- Takes the energy of a robot arm that swings past its range with the control failed. It is used once, then replaced by a depot fitter.
- It lies in a trough. At the moment of contact there are 60 mm between the trough's end wall and the flat face of a steel slider.
- Room round it while it deforms: 33 mm wide and 33 mm high.
- An M8 screw from above holds it down, 6 mm from the end wall. The screw's tip stands 25 mm over the trough's floor.
- The slider can advance 42 mm before it grounds.
- Energy: 1,480 J. The force must stay below 42 kN to spare the pin that drives the slider.
- Indoors, 5 to 40 °C.
- 3,000 a year, one for each direction.

Dividing 1,480 J by 42 mm gives 35 kN as the least steady force, and 42 kN is the ceiling. A spring's force climbs from zero, so it would end near 70 kN. A metal tube that folds holds its force nearly level and fits the window.

I use extruded 6063-T6 tube, 25 mm outside with a 2.5 mm wall. Its section is 177 mm². So stubby a tube folds at about its yield stress: 177 × 215 MPa = 38 kN, or about 1,600 J over the stroke. The figure is calculated, and samples must be crushed to confirm it, including the first peak. 215 MPa is a typical yield; the grade guarantees only 170 MPa, which would give 30 kN and about 1,260 J, too little. So samples of every batch must be crushed, and the batch used only if they take 1,480 J within 42 mm and stay below 42 kN.

The 25 mm diameter also meets the holding screw and leaves 4 mm each side for the folds. The length of 60 fills the gap, so the slider meets the tube without a run-up. Sawing to length and tumbling are the only operations, which keeps the spare cheap. Tumbling breaks the sawn edges by about 0.3 mm, so that they don't cut the fitter; the model shows them sharp.

The model, in CadQuery:

```python
"""Crush sleeve, drawn upright: z runs along the tube from one end. In the trough it lies on its side."""

import cadquery as cq

CRUSH = (25, 2.5, 60)

d, wall, length = CRUSH

result = cq.Workplane("XY").circle(d / 2).circle(d / 2 - wall).extrude(length)
```
